This part lies on top of a plane blade, curls the shaving just behind the edge, and carries the depth drive to the blade. All distances are from the cutting edge, up the blade, which is 44.5 mm wide and 2.1 thick.

- It must seal on the blade about 1 mm from the edge, over the full width.
- A clamp lip presses it at 11.6 mm, 5.5 mm above the blade's top face, with about 400 N. A spring foot presses it at 103.8 mm, 1.9 mm above that face.
- A fixed 7 mm screw stands through it at 58.1 mm. Meeting that screw must stop the blade after 2 mm down and 3 mm up.
- A screw from below pulls it to the blade at 76.1 mm.
- The drive lug, 5 mm along the blade and 7 across, enters at 94.1 mm and reaches 1.5 mm above the blade's top face. It pushes with 220 N, or 1,040 N when forced.

The blade also tilts 1.1 degrees about the clamp lip. We build 30,000 planes a year, one in each.

The nose has to spring onto the blade, so it is an arch: it rises at 30 degrees from the tip, turns over a 16 mm radius and comes down at 20 degrees. The screw pulls the arch down and the clamp lip presses on its crest, so no shaving gets under the tip. The model shows the nose held down, its tip level with the flat; the die must form the free tip about 0.5 mm lower, or the screw has no spring to pull against. The tip is ground to 55 degrees against the blade, which turns the shaving up.

I use 1.9 mm C45 sheet, pierced, notched and arched in a progressive die, then tapped and ground at the nose. The screw thread is M8 x 0.75, because 1.9 mm then holds 2.5 turns; the coarse 1.25 pitch would give 1.5.

The hole round the fixed screw is 12 mm, which gives 5 mm of travel. It sits 0.5 mm off centre to split that into 2 down and 3 up. The lug's window is 5.2 mm long, for little lost motion, and 13 mm wide, since tilting shifts it 1.6 mm sideways. Forced, the lug bears on a nominal 1.5 × 7 mm: 99 MPa. Being round, it touches along a line and may dent the edge slightly.

The model, in CadQuery:

```python
"""Chipbreaker. The origin is 2.1 mm up the blade from the cutting edge, level with the blade's underside."""

from math import cos, radians, sin, tan
import cadquery as cq

M8 = 8
CAP_SCREW_AT = 56
CHIP_SCREW_AT = 74
YOKE_AT = 92
BLADE_W = 44.5
BLADE_T = 2.1
EDGE = -BLADE_T  # the edge is level with the sole
CHIP_T, CHIP_TOP, CHIP_SHOULDER, CHIP_TOP_W, SET_BACK = 1.9, 118, 98, 32, 1
ARCH_R, ARCH_FOOT_R, ARCH_RISE, ARCH_FALL, ARCH_LIP, NOSE_BEVEL = 16, 3, 20, 30, 3, 55  # the arched nose, as its screw holds it down
CHIP_HOLE_D, CHIP_HOLE_OFF, LUG_WINDOW = 12, 0.5, (5.2, 13)  # for the cap screw and the lug of the yoke
CHIP_HOLE_AT = CAP_SCREW_AT - CHIP_HOLE_OFF  # off centre, so that the edge still draws in with the chipbreaker set back 3 mm
ARCH_RUN = ARCH_LIP + ARCH_R * tan(radians((ARCH_RISE + ARCH_FALL) / 2))
ARCH_PEAK = (EDGE + SET_BACK + ARCH_RUN * cos(radians(ARCH_FALL)), BLADE_T + ARCH_RUN * sin(radians(ARCH_FALL)))
ARCH_FOOT = ARCH_PEAK[0] + (ARCH_PEAK[1] - BLADE_T) / tan(radians(ARCH_RISE))
CHIP_PLAN = [
    (EDGE, -BLADE_W / 2),
    (CHIP_SHOULDER, -BLADE_W / 2),
    (CHIP_TOP, -CHIP_TOP_W / 2),
    (CHIP_TOP, CHIP_TOP_W / 2),
    (CHIP_SHOULDER, BLADE_W / 2),
    (EDGE, BLADE_W / 2),
    (EDGE, -BLADE_W / 2),
]
CAP_UNDER = 10


def polar(centre, r, angle):
    """The point at a radius and an angle from a centre."""
    return (centre[0] + r * cos(radians(angle)), centre[1] + r * sin(radians(angle)))


tip = EDGE + SET_BACK

# The bends of the strip: their centres, and the angles at which they start, halve and end
arch = polar(polar((tip, BLADE_T), ARCH_LIP, ARCH_FALL), ARCH_R, ARCH_FALL - 90)
a0, a1, a2 = 90 + ARCH_FALL, 90 + (ARCH_FALL - ARCH_RISE) / 2, 90 - ARCH_RISE
foot_r = ARCH_FOOT_R + CHIP_T
foot = (ARCH_FOOT + foot_r * tan(radians(ARCH_RISE / 2)), BLADE_T + foot_r)
f0, f1, f2 = 270 - ARCH_RISE, 270 - ARCH_RISE / 2, 270

strip = (
    cq.Workplane("XZ")
    .moveTo(tip, BLADE_T)
    .lineTo(*polar(arch, ARCH_R, a0))
    .threePointArc(polar(arch, ARCH_R, a1), polar(arch, ARCH_R, a2))
    .lineTo(*polar(foot, foot_r, f0))
    .threePointArc(polar(foot, foot_r, f1), polar(foot, foot_r, f2))
    .lineTo(CHIP_TOP, BLADE_T)
    .lineTo(CHIP_TOP, BLADE_T + CHIP_T)
    .lineTo(*polar(foot, ARCH_FOOT_R, f2))
    .threePointArc(polar(foot, ARCH_FOOT_R, f1), polar(foot, ARCH_FOOT_R, f0))
    .lineTo(*polar(arch, ARCH_R + CHIP_T, a2))
    .threePointArc(polar(arch, ARCH_R + CHIP_T, a1), polar(arch, ARCH_R + CHIP_T, a0))
    .lineTo(*polar((tip, BLADE_T), CHIP_T, a0))
    .close()
    .extrude(BLADE_W, both=True)
)
bevel = (
    cq.Workplane("XZ")
    .transformed(offset=(tip, BLADE_T, 0), rotate=(0, 0, NOSE_BEVEL))
    .center(0, ARCH_R / 2)
    .rect(2 * ARCH_R, ARCH_R)
    .extrude(2 * BLADE_W, both=True)
)

outline = (
    cq.Sketch()
    .polygon(CHIP_PLAN)
    .vertices("not (<X or >X)").fillet(5)
    .reset()
    .vertices(">X").fillet(3)
    .reset()
)
window = cq.Sketch().rect(*LUG_WINDOW).vertices().fillet(1).reset()

plan = cq.Workplane("XY").placeSketch(outline).extrude(CAP_UNDER)
cap_hole = cq.Workplane("XY").center(CHIP_HOLE_AT, 0).circle(CHIP_HOLE_D / 2).extrude(CAP_UNDER)
screw_hole = cq.Workplane("XY").center(CHIP_SCREW_AT, 0).circle(M8 / 2).extrude(CAP_UNDER)
lug_window = cq.Workplane("XY").placeSketch(window).extrude(CAP_UNDER).translate((YOKE_AT, 0, 0))

chipbreaker = strip.cut(bevel).intersect(plan).cut(cap_hole).cut(screw_hole).cut(lug_window)

result = chipbreaker
```
